- Ends the rod of an electric cylinder and carries a universal joint's yoke.
- Yoke, measured from its mating face: flange 98 dia. and 8 thick, pilot 39.95 dia. standing 2.5 proud, six M6 x 16 screws on an 86 circle.
- Rod: M36 x 1.5, thread 27 long, its end 4 below the yoke's face. A separate locking ring needs about 8 of that thread.
- The yoke must be set to any angle round the rod, then stay there.
- Shut, the cylinder leaves more than 100 below the yoke's face.
- Thrust 2.4 kN, peak 8.1 kN; screw torque 7.2 N m at most.
- Indoors, handled only at assembly. 480 a year.

Any angle round the rod means no shoulder to stop on: the flange simply screws along the M36 x 1.5 thread until the yoke is right. It takes 19 mm of thread and leaves the rest for the locking ring.

It is turned in one piece from 11SMnPb30, which cuts fine threads cleanly, and blackened. The hub is 48 across, 6 of wall outside the thread, and widens to the 98 flange by a 3 mm cone.

The flange is 9 thick. An M6 x 16 screw passes 8 of yoke and enters 8, so its end stays inside.

A 40 mm recess, 3.5 deep, takes the pilot with 1 mm to spare below it. The rod's end stops 0.5 under the recess floor and can't lift the yoke off its face.

CAD program (FreeCAD, mm):

```python
"""Rod flange. The hub's lower end lies on z = 0, and the yoke's face on z = 23."""

import math
import FreeCAD as App
import Part
from FreeCAD import Vector

LEAD_IN = 0.5
SIXTHS = range(0, 360, 60)
YOKE_FLANGE_D = 98
YOKE_PCD = 86
PILOT_D = 40
ROD_THREAD = 36
ROD_HUB_D, ROD_HUB_H, ROD_FLANGE_T, ROD_BLEND, ROD_RECESS = 48, 14, 9, 3, 3.5


def sin(degrees):
    return math.sin(math.radians(degrees))


def cos(degrees):
    return math.cos(math.radians(degrees))


def ring(radius, angles, z=0):
    return [Vector(radius * cos(a), radius * sin(a), z) for a in angles]


def turned(outline):
    """Revolves an outline of (radius, z) about z."""
    points = [Vector(r, 0, z) for r, z in outline]
    section = Part.Face(Part.makePolygon(points + points[:1]))
    return section.revolve(Vector(0, 0, 0), Vector(0, 0, 1), 360)


def broken(outline, *corners, by=LEAD_IN):
    """The outline with a chamfer at each corner whose number is given."""
    out = []
    for k, point in enumerate(outline):
        if k not in corners:
            out.append(point)
            continue
        here = Vector(*point, 0)
        for step in (-1, 1):
            along = Vector(*outline[(k + step) % len(outline)], 0) - here
            along.normalize()
            p = here + along * by
            out.append((p.x, p.y))
    return out


top = ROD_HUB_H + ROD_FLANGE_T
outside = [(ROD_THREAD / 2, 0), (ROD_HUB_D / 2, 0), (ROD_HUB_D / 2, ROD_HUB_H - ROD_BLEND), (ROD_HUB_D / 2 + ROD_BLEND, ROD_HUB_H), (YOKE_FLANGE_D / 2, ROD_HUB_H), (YOKE_FLANGE_D / 2, top)]
inside = [(PILOT_D / 2, top), (PILOT_D / 2, top - ROD_RECESS), (ROD_THREAD / 2, top - ROD_RECESS)]
flange = turned(broken(outside + inside, 1, 4, 5, 6))
holes = [Part.makeCylinder(6 / 2, ROD_FLANGE_T, p) for p in ring(YOKE_PCD / 2, SIXTHS, ROD_HUB_H)]

result = flange.cut(holes)
Part.show(result)
```
